This is the rotating cap of an outrunner motor: it joins magnet ring, shaft and propeller. Heights are from the motor's mounting face. The steel ring is 49 mm across and ends at 24 mm, with a 47 mm counterbore down to 22 mm, where the magnets end (radii 21.3 to 22.5 mm). The shaft has a 6.53 mm seat above a collar face at 27.5 mm. Still coils reach up to 24.5 mm, out to 19.7 mm radius. The nylon propeller hub, 24 mm across, sits at 32.5 mm and is clamped by a nut on the shaft. Peak torque is 1.5 N m at 8,200 rpm. Cooling air must pass through, outdoors in dry air. A year's need is 4,000.

Everything here must run true about one axis, so the bell is turned from 6061-T6 bar and its openings are milled afterwards. The 6.5 mm bore presses onto the shaft by 0.03 mm. A 46.96 mm spigot enters the ring with 0.02 mm a side for adhesive.

The spigot's bore is 43.6 mm, so its end overlaps the magnets by 0.7 mm and stops them all at one height. The six side vents start at 23.8 mm, which leaves 1.8 mm of spigot unbroken. Between them stand pillars about 10 mm wide. Six curved windows in the top let air through, and the ceiling at 27.5 mm clears the coils by 3 mm.

The propeller seat is a raised face 19 mm across with 24 radial serrations, 0.6 mm deep. At their mean radius of 7.4 mm, 1.5 N m is about 200 N, which they carry by biting into the nylon. The shoulder is coned to save mass.

The part in CadQuery (millimetres):

```python
"""Bell."""

import math

import cadquery as cq

MOTOR_D, MOTOR_H = 49, 32.5
STATOR_H = 14
STATOR_Z = 8
GLUE_PLAY = 0.04
LEAD_IN = 0.3
RING_TOP = 24
SPIGOT_D = 47
SPIGOT_Z = STATOR_Z + STATOR_H
BELL_BORE, BELL_CEILING, BELL_SHOULDER, BELL_TOP, BELL_TOP_D, BELL_SEAT_D = 43.6, 27.5, 27.5, 31.3, 39, 19
VENTS, VENT_D, VENT_R, VENT_H, VENT_TOP, WINDOW_R, WINDOW_W, WINDOW_ARC = 6, 16, 25.8, 2.5, 26.3, 13.5, 4.4, 26
SERRATIONS, SERRATION_R, SERRATION_DEPTH = 24, 5.2, 0.6  # they bite into the propeller's hub and carry its torque
HUB_BORE = 6.5


def polar(radius, angle):
    return radius * math.cos(math.radians(angle)), radius * math.sin(math.radians(angle))


def half_section(points):
    """Points (radius, z) as a profile that revolves about z."""
    return cq.Workplane("XZ").polyline(points).close()


def bell_windows():
    inner, outer = WINDOW_R - WINDOW_W / 2, WINDOW_R + WINDOW_W / 2
    sketch = cq.Workplane("XY")
    for k in range(VENTS):
        middle = 360 / VENTS * k
        start, end = middle - WINDOW_ARC / 2, middle + WINDOW_ARC / 2
        sketch = (
            sketch.moveTo(*polar(outer, start))
            .threePointArc(polar(outer, middle), polar(outer, end))
            .tangentArcPoint(polar(inner, end), relative=False)
            .threePointArc(polar(inner, middle), polar(inner, start))
            .tangentArcPoint(polar(outer, start), relative=False)
            .close()
        )
    return sketch.extrude(MOTOR_H)


def serration():
    """One radial groove of the propeller seat, as a 90 degree cutter leaves it."""
    size = SERRATION_DEPTH
    groove = (
        cq.Workplane("YZ", origin=(SERRATION_R, 0, 0))
        .polyline([(0, MOTOR_H - size), (size, MOTOR_H), (-size, MOTOR_H)])
        .close()
        .extrude(BELL_SEAT_D / 2 - SERRATION_R + 1)
    )
    tip = (
        half_section([(0, MOTOR_H - size), (size, MOTOR_H), (0, MOTOR_H)])
        .revolve(360, (0, 0, 0), (0, 1, 0))
        .translate((SERRATION_R, 0, 0))
    )
    return groove.union(tip)


r, spigot, bore, c = MOTOR_D / 2, (SPIGOT_D - GLUE_PLAY) / 2, BELL_BORE / 2, LEAD_IN
bell = half_section([
    (bore, SPIGOT_Z), (spigot - c, SPIGOT_Z), (spigot, SPIGOT_Z + c), (spigot, RING_TOP), (r, RING_TOP), (r, BELL_SHOULDER), (BELL_TOP_D / 2, BELL_TOP),
    (BELL_SEAT_D / 2, BELL_TOP), (BELL_SEAT_D / 2, MOTOR_H - c), (BELL_SEAT_D / 2 - c, MOTOR_H), (HUB_BORE / 2, MOTOR_H), (HUB_BORE / 2, BELL_CEILING),
    (bore - 1, BELL_CEILING), (bore, BELL_CEILING - 1),
]).revolve(360, (0, 0, 0), (0, 1, 0))
bell = bell.cut(bell_windows())

# the spigot stays whole under the vents: it centres the ring, and every magnet stops on its end
vents = (
    cq.Workplane("XY", origin=(0, 0, VENT_TOP))
    .polarArray(VENT_R, 0, 360, VENTS)
    .circle(VENT_D / 2)
    .extrude(-VENT_H)
)
bell = bell.cut(vents)

groove = serration()
for k in range(SERRATIONS):
    bell = bell.cut(groove.rotate((0, 0, 0), (0, 0, 1), 360 / SERRATIONS * k))

result = bell
```
